Eight electrical units, 8 kg together, need one carrier that gets its power links on the bench and is then screwed to a truck's 10 mm steel bulkhead. The controllers' heat must reach that bulkhead.

Datum: carrier centre, x right, z up. Bulkhead threads: M8 at x ±325, z −20 and 110. Units (width × height at x, z), with M6 screws 8 mm outside their sides through 6 mm flanges:

- two drive controllers 160 × 150 at ±225, −130, four screws each, 126 apart in height
- bus bars 130 × 100 at 0, −150
- safety controller 140 × 70 at −245, 182
- converter 56 × 70 at −105, 182
- steering controller 90 × 70 at 55, 182
- contactor 56 × 70 at 168, 182
- fuse 80 × 40 at 275, 182

The last six have two screws each, at mid-height. Five M4 cable saddles: z 64, x −328, −150, −40, 122, 322. Room: x ±346, z −245 to 235. 300 yearly.

This is a heat path as much as a bracket, so I choose a flat aluminium plate lying fully against the bulkhead. 5052 conducts heat more than twice as well as mild steel. It spreads the controllers' losses over the whole 680 × 450 mm face before they cross into the steel.

The thickness is 12 mm. An M6 × 16 screw through a 6 mm flange then has 10 mm of thread in the aluminium, and no nuts are needed behind, where they would hold the plate off the wall. All 20 unit threads and the five M4 saddle threads go straight through.

Four 9 mm holes take the M8 screws from the front, so the loaded plate goes on as one assembly. The outline keeps 6 mm from the room's limits at each side and 10 mm or more above and below, with 10 mm corner radii. The blank is laser-cut, then drilled and tapped. It stays unpainted, since paint would only hinder the heat.

The part in CadQuery (millimetres):

```python
"""Controller plate, drawn flat about its centre: x is right, y is the brief's z (up), and z points out of the wall.

The units stand on the face at z = 0; the back at z = -12 lies against the bulkhead.
"""

import cadquery as cq

CLEAR = {4: 4.5, 6: 6.6, 8: 9, 10: 11, 12: 13.5, 16: 17.5, 20: 22, 22: 22.5}
RACK_T, RACK_Z = 12, 645
TRUNK_Z, TRUNK_XS, SADDLE_EAR = RACK_Z + 50, (-328, -150, -40, 122, 322), 14  # the main harness lies across the plate on screwed saddles
RACK_BOLTS = [(x, z) for x in (-325, 325) for z in (-20, 110)]
RACK = {"Traction controller": ((-225, -130), (160, 150, 60)), "Pump controller": ((225, -130), (160, 150, 60)),
        "Bus bar block": ((0, -150), (130, 100, 60)), "Safety controller": ((-245, 182), (140, 70, 70)),
        "DC converter": ((-105, 182), (56, 70, 70)), "Steering controller": ((55, 182), (90, 70, 70)),
        "Main contactor": ((168, 182), (56, 70, 60)), "Fuse block": ((275, 182), (80, 40, 60))}
SIDES = (-1, 1)  # left, right


def four(w, h, at=(0, 0)):
    return [(at[0] + a * w / 2, at[1] + b * h / 2) for a in SIDES for b in SIDES]


def two(w, h, at=(0, 0)):
    return [(at[0] + a * w / 2, at[1] + a * h / 2) for a in SIDES]


def unit_screws(name, at=(0, 0)):
    w, h, _ = RACK[name][1]
    return four(w + 16, h - 24, at) if h > 120 else two(w + 16, 0, at)


result = (
    cq.Workplane("XY")
    .rect(680, 450)
    .extrude(-RACK_T)
    .edges("|Z")
    .fillet(10)
    .faces(">Z")
    .workplane(origin=(0, 0, 0))
    .pushPoints(RACK_BOLTS)
    .hole(CLEAR[8])
    .pushPoints([spot for name, (at, _) in RACK.items() for spot in unit_screws(name, at)])
    .hole(6)
    .pushPoints([(x, TRUNK_Z - RACK_Z + SADDLE_EAR) for x in TRUNK_XS])
    .hole(4)
)
```
